The tail of a toy puppy is a stuffed plush ball, 54 mm across. Something has to join it to the hard shell of the rump.

- The rump offers a square hole of about 5.3 mm through 5.9 mm of plastic. Inside, round the hole, is a flat pad of 11 x 8.4 mm, reached with a screwdriver before the rump is closed.
- The ball's cover is 3 mm of plush, sewn by hand or machine. The joint to it must be made with thread.
- Children carry the dog by its tail: a straight pull of 90 N must not free it, and the tail must not spin.
- No hard edge should be felt through the stuffing.
- 100,000 dogs a year.

Cloth holds best to a flat plate with holes, and the rump offers a square, so the stem is one of each, moulded in one piece. Polypropylene bends instead of snapping when the tail is wrenched, and takes a self-tapping screw.

The blade is 14 mm wide, 2.4 mm thick and 16.5 mm long, with 3 mm corners so that it isn't felt. Thread passes through two 2.6 mm holes. Between and beside them 21 mm² is left, so 90 N gives 4.3 MPa.

The 5 mm square passes through the rump's hole and stops the tail from spinning. The blade's shoulders stay outside. From inside, a washer-head screw goes 5 mm into the square, and its 7 mm head bears on the pad and takes the pull. The mould parts through the blade's mid-plane.

CAD program (build123d, mm):

```python
"""Tail stem. A flat blade, sewn into the ball, on a square that is screwed into the rump. It runs along y from the rump's inside."""

import math
from build123d import *

Y = Vector(0, 1, 0)
Z = Vector(0, 0, 1)
SUB = Mode.SUBTRACT
WALL = 1.9
DRAFT = 0.7
WASHER_SCREW = 5
PILOT = 1.85
TAIL_PAD = 4
STEM_T = 2.4
STEM_HALF = 7
STEM_SQUARE = 5


def across(axis, at=0.0):
    """The plane square to an axis whose own x and y are (y, z), (x, z) or (x, y)."""
    return {"x": Plane.YZ.offset(at), "y": Plane.XZ.offset(-at), "z": Plane.XY.offset(at)}[axis]


def peg(start, way, d, length, draft=DRAFT):
    """A round boss, pin or hole of diameter d at its start, narrowing by the draft (negative: widening)."""
    plane, end = Plane(Vector(start), z_dir=way), d / 2 - length * math.tan(math.radians(draft))
    return Solid.make_cone(d / 2, end, length, plane) if draft else Solid.make_cylinder(d / 2, length, plane)


def outline(points, r=0.0, grow=0.0):
    """A polygon with corners of radius r, or of a point's own third number, grown outward."""
    p = [Vector(q[0], q[1]) for q in points]
    hand = math.copysign(1, sum(a.cross(b).Z for a, b in zip(p, p[1:] + p[:1])))
    corners = []
    for k, q in enumerate(points):
        a, b = (p[k] - p[k - 1]).normalized(), (p[(k + 1) % len(p)] - p[k]).normalized()
        turn = math.atan2(a.cross(b).Z, a.dot(b))
        tip = p[k] + (a + b).cross(Z) * (hand * grow / (1 + a.dot(b)))
        radius = q[2] if len(q) > 2 else r
        radius = radius and max(radius + grow * math.copysign(1, turn * hand), 0.1)
        back = radius * math.tan(abs(turn) / 2)
        corners.append((tip - a * back, tip + (b - a).normalized() * (radius / math.cos(turn / 2) - radius), tip + b * back))
    edges = []
    for (a, m, b), (c, _, _) in zip(corners, corners[1:] + corners[:1]):
        edges += [Edge.make_three_point_arc(a, m, b)] if (a - b).length > 1e-6 else []
        edges += [Edge.make_line(b, c)] if (c - b).length > 1e-6 else []
    return Wire(edges)


def prism(axis, points, start, end, r=0.0, draft=DRAFT, grow=0.0):
    """A pad, rib or pocket along an axis, with its outline at start and narrowing toward end by the draft."""
    first, last = across(axis, start), across(axis, end)
    if not draft:
        return Solid.extrude(Face(first * outline(points, r, grow)), last.origin - first.origin)
    return Solid.make_loft([first * outline(points, r, grow), last * outline(points, r, grow - abs(end - start) * math.tan(math.radians(draft)))], ruled=True)


def rect(u0, u1, v0, v1):
    return (u0, v0), (u1, v0), (u1, v1), (u0, v1)


def paired(half):
    """A symmetric outline from its +u half."""
    return (*half, *((-u, *rest) for u, *rest in reversed(half) if u))


def pilot(start, way, depth):
    return peg(Vector(start) - way * 0.5, way, PILOT, depth + 0.5, 0.6)


def tapered(axis, points, middle, ends, r=0.0, grow=0.0):
    """A prism that is widest at middle, where its mould parts."""
    return [prism(axis, points, middle, end, r, grow=grow) for end in ends]


neck, h = TAIL_PAD + WALL + 0.35, STEM_SQUARE / 2
with BuildPart() as stem:
    with BuildSketch():
        add(Face(outline(paired(((STEM_HALF, neck), (STEM_HALF, neck + 16.5, 3))))))
        with Locations((-3, neck + 11.5), (3, neck + 11.5)):
            Circle(1.3, mode=SUB)  # the thread passes through
    extrude(amount=STEM_T / 2, both=True)
    add(tapered("z", rect(-h, h, 0, neck + 1), 0, (-h, h)))
    add(pilot((0, 0, 0), Y, WASHER_SCREW + 0.7), mode=SUB)

result = stem.part
```
